- Lower housing of a table-top air pump box.
- Datum: table, under the box's middle; x along the box, z up.
- Top frame: 130 x 80, corners 22, underside at z = 44.5. Its lip, 119.6 x 69.6, hangs 2.5 inside. Its screw bosses end at z = 36.1, at (-33, ±27) and (41.5, ±27), for 2.9 screws from below.
- Pump: motor 24.4 across in 2 mm foam, x = 6 to 33, axis at y = -17.5, z = 21.7. It vibrates and needs room air.
- Two valves, 20 x 13 x 15 high, x = -26 to -6, at y = 3 and 19.7, on the floor.
- Hose socket at the +x end, z = 26: 12 round, with a flat 5 above its axis; twisted with up to 0.26 N m; holds walls up to 2.5.
- USB-C plug, grip 12 x 6.4, on the +y side at z = 36.8.
- Four stick-on feet, 10 x 3.
- 20,000 a year.

Pump, valves and hoses all go in from above, so I mould an open ABS tub with 2.4 mm walls, which suits the socket's grip. It measures 125 x 75 at the mouth, leaving the frame's lip 0.3 mm of play, and has 2° of draft.

Two ribs cradle the motor. Their bed has a radius of 13.6 against the foam's 14.2, so the foam is squeezed by 0.6 and no hard part touches the pump. Low ribs and pins locate the valves.

Four pillars rise to z = 36. They are hollow from below, so short 9.5 screws reach the bosses and their heads stay hidden.

The socket's hole keeps a flat on its upper side, which takes the twist. The lead's window is 14 x 8.4, clear of the plug's grip. Five slots in the floor let air in, and the feet sit in recesses 0.5 deep, holding the slots off the table.

CAD program (CadQuery, mm):

```python
"""Tub."""

import math
import cadquery as cq

DRAFT = 1
PLAY = 0.3  # between mouldings
BOX_L = 130
BOX_W = 80
BOX_R = 22
RIM_Z = 44.5
RIM_OVERHANG = 2.5
TUB_Z, TUB_DRAFT, TUB_EDGE_R, WALL, RIB = 2.5, 2, 3.5, 2.4, 1.2
BOARD_Z = 38.4
CASE_SCREWS = [(-33, 27), (-33, -27), (41.5, 27), (41.5, -27)]  # the rim goes on one way only
SCREW_D = 2.9
PILLAR_D, PILLAR_BORE, PILLAR_Z = 8.6, 6, 36
FEET, FOOT_D, FOOT_H = (102, 40), 10, 3  # clear of the screws
VENTS, VENT_AT, VENT_PITCH, VENT_W, VENT_L = 5, (-44, 0), 4, 1.6, 20
USB_Z = BOARD_Z - 1.6
USB_WINDOW = (14, 8.4)
AIR_Z = 26
SOCKET_D = 12
SOCKET_FLAT = 5
PUMP_AT = (4, -17.5, 21.7)
MOTOR_D = 24.4
FOAM_T = 2
FOAM_SQUEEZE = 0.6
CRADLE_X = (11, 29)
COIL = (20, 13, 15)
SOLENOID_X = -6
SOLENOID_Y = (3, 19.7)
TUB_L, TUB_W = BOX_L - 2 * RIM_OVERHANG, BOX_W - 2 * RIM_OVERHANG
FLOOR_Z = TUB_Z + WALL
AIR_PORT = (TUB_L / 2 - (RIM_Z - AIR_Z) * math.tan(math.radians(TUB_DRAFT)), 0, AIR_Z)  # on the wall


def box_outline(inset):
    return cq.Sketch().rect(BOX_L - 2 * inset, BOX_W - 2 * inset).vertices().fillet(BOX_R - inset)


def tub_body(wall=0):
    return (
        cq.Workplane(cq.Plane(origin=(0, 0, RIM_Z), xDir=(1, 0, 0), normal=(0, 0, -1)))
        .placeSketch(box_outline(RIM_OVERHANG + wall))
        .extrude(RIM_Z - TUB_Z - wall, taper=TUB_DRAFT)
        .faces("<Z")
        .edges()
        .fillet(TUB_EDGE_R - wall)
    )


def drafted(points, d, z0, z1, draft=DRAFT):
    """Rounds at the points that are d across at z1 and widen toward z0."""
    foot_r = d / 2 + (z1 - z0) * math.tan(math.radians(draft))
    cone = cq.Solid.makeCone(foot_r, d / 2, z1 - z0, pnt=cq.Vector(0, 0, z0))
    return cq.Workplane("XY").pushPoints(points).eachpoint(lambda loc: cone.moved(loc))


def tub_windows(past=2):
    """The openings for the lead and for the air socket."""
    lead = (
        cq.Workplane("XZ", origin=(0, TUB_W / 2 - WALL - 1, USB_Z))
        .placeSketch(cq.Sketch().rect(*USB_WINDOW).vertices().fillet(2.5))
        .extrude(-(WALL + 1 + past))
    )
    socket = (
        cq.Sketch()
        .circle(SOCKET_D / 2 + 0.15)
        .push([(0, SOCKET_FLAT + 0.2 + SOCKET_D / 2)])
        .rect(SOCKET_D, SOCKET_D, mode="s")
    )
    air = (
        cq.Workplane("YZ", origin=AIR_PORT)
        .workplane(offset=-WALL - 1)
        .placeSketch(socket)
        .extrude(WALL + 1 + past)
    )
    return lead, air


def rib(x, y, length, width, top):
    """A rib that stands on the tub's floor, length x width at its top."""
    height = top - TUB_Z - 1
    grow = 2 * height * math.tan(math.radians(DRAFT / 2))
    return (
        cq.Workplane("XY", origin=(x, y, TUB_Z + 1))
        .rect(length + grow, width + grow)
        .extrude(height, taper=DRAFT / 2)
    )


_, pump_y, pump_z = PUMP_AT
bed_r = MOTOR_D / 2 + FOAM_T - FOAM_SQUEEZE
part = tub_body().cut(tub_body(WALL))

for x in CRADLE_X:  # the pump's cradle, which runs into the side wall
    left, right = WALL - TUB_W / 2, pump_y + bed_r + 2.5
    part = part.union(rib(x, (left + right) / 2, RIB, right - left, pump_z - 1).intersect(tub_body(WALL / 2)))
part = part.cut(
    cq.Workplane("YZ", origin=(CRADLE_X[0] - 2, pump_y, pump_z))
    .circle(bed_r)
    .extrude(CRADLE_X[1] - CRADLE_X[0] + 4)
)

coil_x, (near, far) = SOLENOID_X - COIL[0] / 2, SOLENOID_Y
for side, y in ((-1, near), (1, far)):  # ribs beside the solenoids and pins between them locate them
    part = part.union(rib(coil_x, y + side * ((COIL[1] + RIB) / 2 + PLAY), COIL[0] - 4, RIB, FLOOR_Z + 3))
    pin_at = (coil_x + side * (COIL[0] / 2 - 3), (near + far) / 2)
    part = part.union(drafted([pin_at], far - near - COIL[1] - 2 * PLAY, TUB_Z + 1, FLOOR_Z + 3))

seat_z = PILLAR_Z - WALL
part = (
    part.union(drafted(CASE_SCREWS, PILLAR_D, TUB_Z + 1, PILLAR_Z))
    .cut(drafted(CASE_SCREWS, PILLAR_BORE, TUB_Z, seat_z))
    .cut(
        cq.Workplane("XY", origin=(0, 0, seat_z))
        .pushPoints(CASE_SCREWS)
        .circle((SCREW_D + 0.4) / 2)
        .extrude(PILLAR_Z - seat_z)
    )
)

for window in tub_windows():
    part = part.cut(window)

vents = (
    cq.Workplane("XY", origin=(*VENT_AT, TUB_Z))
    .rarray(VENT_PITCH, 1, VENTS, 1)  # the pump breathes through them
    .slot2D(VENT_L, VENT_W, 90)
    .extrude(WALL)
)
feet = (
    cq.Workplane("XY", origin=(0, 0, TUB_Z))
    .rarray(*FEET, 2, 2)
    .circle(FOOT_D / 2 + 0.2)
    .extrude(FOOT_H - TUB_Z)
)

result = part.cut(vents).cut(feet)
```
